If a robot carriage runs away, this part meets the rubber buffer at the end of the track. It is fixed to the end of a steel bar in the carriage.

Measured from the point midway between the two threads in the bar's end face, at half the bar's height:
- The bar is 19 mm thick in height. It has two M8 threads side by side, 28 mm apart. Their midpoint lies outward of the bar's own middle, by 8 mm on one side of the carriage and 12 on the other.
- The buffer's nose is a flat ring, 44 mm outside and 22 inside. Its centre lies 2.5 mm below the datum and midway between the threads.
- The whole nose must land on a flat surface, or the buffer tips.
- Below, a rail's top is 28 mm away. Above, a cover is 42 mm away. Sideways there is 41 mm toward the track's middle and 64 outward.
- Force in a crash: 14 kN on average, with peaks perhaps double.
- 320 a year, in a dusty shop.

The nose reaches 22 + 2.5 = 24.5 mm below the centre, while the bar ends at 9.5. The part is therefore a plate that widens the bar's end: 50 mm high, which just covers the nose and stays 3 mm above the rail, and 70 mm wide.

About 5 kN of the average force lands below the bar, some 7 mm beyond its edge. Across 70 x 12 mm that is roughly 20 MPa, and a doubled peak is still far below the yield of S235.

The screws lie under the nose, so their heads must not stand out. Both 9 mm holes are countersunk at 90 degrees for flat heads, and 12 mm of plate takes the full cone.

Plates are laser cut with 4 mm corners, then drilled and countersunk in a jig. The part is symmetrical, so it fits any corner of the carriage.

CAD program (CadQuery, mm):

```python
"""Striker. Meets the whole nose of its buffer. Drawn lying on the face that meets the bar, with the brief's datum as origin: in use y points up and z toward the buffer"""

import cadquery as cq

STRIKER_T = 12
STRIKER_W = 70
STRIKER_H = 50
STRIKER_PITCH = 28
CLEAR = {4: 4.5, 5: 5.5, 6: 6.6, 8: 9, 10: 11, 12: 13.5, 16: 17.5}
STRIKER_YS, SUNK_HEAD = [s * STRIKER_PITCH / 2 for s in (-1, 1)], 2.24 * 8

result = (
    cq.Workplane("XY")
    .rect(STRIKER_W, STRIKER_H)
    .extrude(STRIKER_T)
    .edges("|Z")
    .fillet(4)
    .faces(">Z")
    .workplane(origin=(0, 0, STRIKER_T))
    .pushPoints([(x, 0) for x in STRIKER_YS])
    .cskHole(CLEAR[8], SUNK_HEAD, 90)
)
```
